This plate closes the underside of a quadcopter's body and carries its slung load. Datum: craft centre, x right, y to the nose.

Four arm roots, 17 mm wide and 10 mm thick, lie on its top face. They run out at 37.5 degrees to the x axis from (0, ±20), and need clamping to 36 mm along each. M3 screws pass up through the plate at (±25.6, ±35.9), (0, ±24) and (±14, ±38). A 2 mm key must reach screw heads above it at (±15.25, ±15.25).

The load hangs in two 25 mm webbing straps, one toward each end, and beds on two rubber pads, 28 x 8 x 3 mm, stuck underneath. It weighs up to 70 N, doubled in a pull-up. The arms' undersides are 10 mm above the floor, and everything below them must fit in that. We build 1,000 a year, for outdoor use in dry weather.

The straps need something to hang on that can't slide. I let the plate run on fore and aft as a 14 mm wide neck, 26 mm long, and end it in a 28 mm head that stops the strap and carries the rubber pad. The plate is 160 mm long and about 65 mm wide over the four tabs that clamp the arm roots.

It is 4 mm aluminium 6061-T6, routed from sheet and anodised. At 2 g each strap pulls 70 N, 13 mm from the neck's root: 70 x 13 / 36.0 = 25 MPa with the neck's edges rounded, so strap tension has plenty in hand. Plate and pad take 7 of the 10 mm above the floor.

Ten 3.2 mm holes take the screws, and four more let the key through. Two slots, 23 x 3.5 mm, beside the centre can take a third, narrower strap.

The edges of the necks and slots are rounded to a 1 mm radius on both faces: under a shaking load, square ones can chafe through the webbing and drop it. The rounding runs on for 5 mm beside each neck, where the sides of the strap rub. The edges that clamp the arm roots stay square, so that they still reach 36 mm. A corner-rounding cutter follows the router on each face, so the plate is turned over once.

CAD program (build123d, mm):

```python
"""Bottom plate. . The load hangs in two straps, 118 apart, over the necks; a third can go through the slots.
The craft has no legs: with a load on, it starts from a stand under its landing pads, and lands on it."""

import math
from build123d import *

M3_CLEAR = 3.2
BOTTOM_T = 4
ARM_W = 17
ARM_ANGLE = 37.5
ROOT_Y = 20
EDGE = ARM_W / 2
CLAMP_U = 36  # the plates clamp a root out to here
ROOT_SCREW = (30, -3)  # u, v
KEY_SCREW_Y = 24  # stands in the notches of two roots
CENTRE_POST = (14, 38)
STACK_PITCH = 30.5  # standard board stack, M3
PAD_CORNER = 1
STRAP_Y, STRAP_NECK = (46, 72), 14  # a 25 mm strap goes over each neck of the bottom plate
STRAP_ROUND, ROUND_X = 1, 12  # radius of the edges that a strap bends over; the rounding ends this far from the centre line
LOAD_PAD = (28, 8, 3)  # the load beds on two of them, clear of the screw heads


def on_arm(u, v):
    """x, y of a point of the front right arm."""
    c, s = math.cos(math.radians(ARM_ANGLE)), math.sin(math.radians(ARM_ANGLE))
    return u * c - v * s, ROOT_Y + u * s + v * c


def pair(*points):
    return [(side * x, y) for x, y in points for side in (1, -1)]


def four(*points):
    return [(sx * x, sy * y) for x, y in points for sx, sy in QUARTERS]


def both_sides(half):
    """The corners of a right half, followed by their mirror images."""
    return half + [(-x, y, r) for x, y, r in reversed(half) if x]


def both_ends(front):
    return front + [(x, -y, r) for x, y, r in reversed(front) if y]


def outline(corners):
    """A face with straight sides through corners (x, y, radius)."""
    turns = []
    for k, (x, y, r) in enumerate(corners):
        at = Vector(x, y)
        back, on = ((Vector(*corners[j % len(corners)][:2]) - at).normalized() for j in (k - 1, k + 1))
        half = math.radians(back.get_angle(on)) / 2
        reach = r / math.tan(half)
        turns.append((at + back * reach, at + (back + on).normalized() * (r / math.sin(half) - r), at + on * reach))
    with BuildSketch() as sketch:
        with BuildLine():
            for k, (start, middle, end) in enumerate(turns):
                Line(turns[k - 1][2], start)
                if corners[k][2]:
                    ThreePointArc(start, middle, end)
        make_face()
    return sketch.sketch


QUARTERS = [(1, -1), (1, 1), (-1, -1), (-1, 1)]  # rotors 1 to 4: rear right, front right, rear left, front left
CENTRE_POSTS = four(CENTRE_POST)
ROOT_SCREWS = four(on_arm(*ROOT_SCREW)) + [(0, KEY_SCREW_Y), (0, -KEY_SCREW_Y)]
STACK = four((STACK_PITCH / 2, STACK_PITCH / 2))
CLAMP_TAB = [(*on_arm(CLAMP_U, EDGE), 3), (*on_arm(CLAMP_U, -EDGE), 3), (*on_arm(19, -EDGE), 6)]

neck, head, end = STRAP_NECK / 2, LOAD_PAD[0] / 2, STRAP_Y[1] + LOAD_PAD[1]
front = [(head, end, PAD_CORNER), (head, STRAP_Y[1], PAD_CORNER), (neck, STRAP_Y[1], 2), (neck, STRAP_Y[0], 2), (*on_arm(30, EDGE), 4), *CLAMP_TAB]
shape = outline(both_sides(both_ends(front)))
with BuildPart() as strip:  # the middle of the plate, rounded by itself so that the edges that clamp the arms stay square
    extrude(shape, BOTTOM_T, dir=(0, 0, 1))
    Box(2 * ROUND_X, 3 * end, 3 * BOTTOM_T, mode=Mode.INTERSECT)
    with BuildSketch():
        with Locations(*pair((8, 0))):
            SlotOverall(23, 3.5, rotation=90)
    extrude(amount=BOTTOM_T, mode=Mode.SUBTRACT)
    fillet([edge for edge in strip.edges().filter_by(Axis.Y) if abs(edge.center().X) < ROUND_X - 0.1], STRAP_ROUND)  # necks and slots
with BuildPart() as plate:
    extrude(shape, BOTTOM_T, dir=(0, 0, 1))
    Box(2 * ROUND_X, 3 * end, 3 * BOTTOM_T, mode=Mode.SUBTRACT)
    add(strip.part)
    with Locations(*ROOT_SCREWS, *CENTRE_POSTS, *STACK):  # the last four let a key reach the stack screws
        Hole(M3_CLEAR / 2)

result = plate.part
```
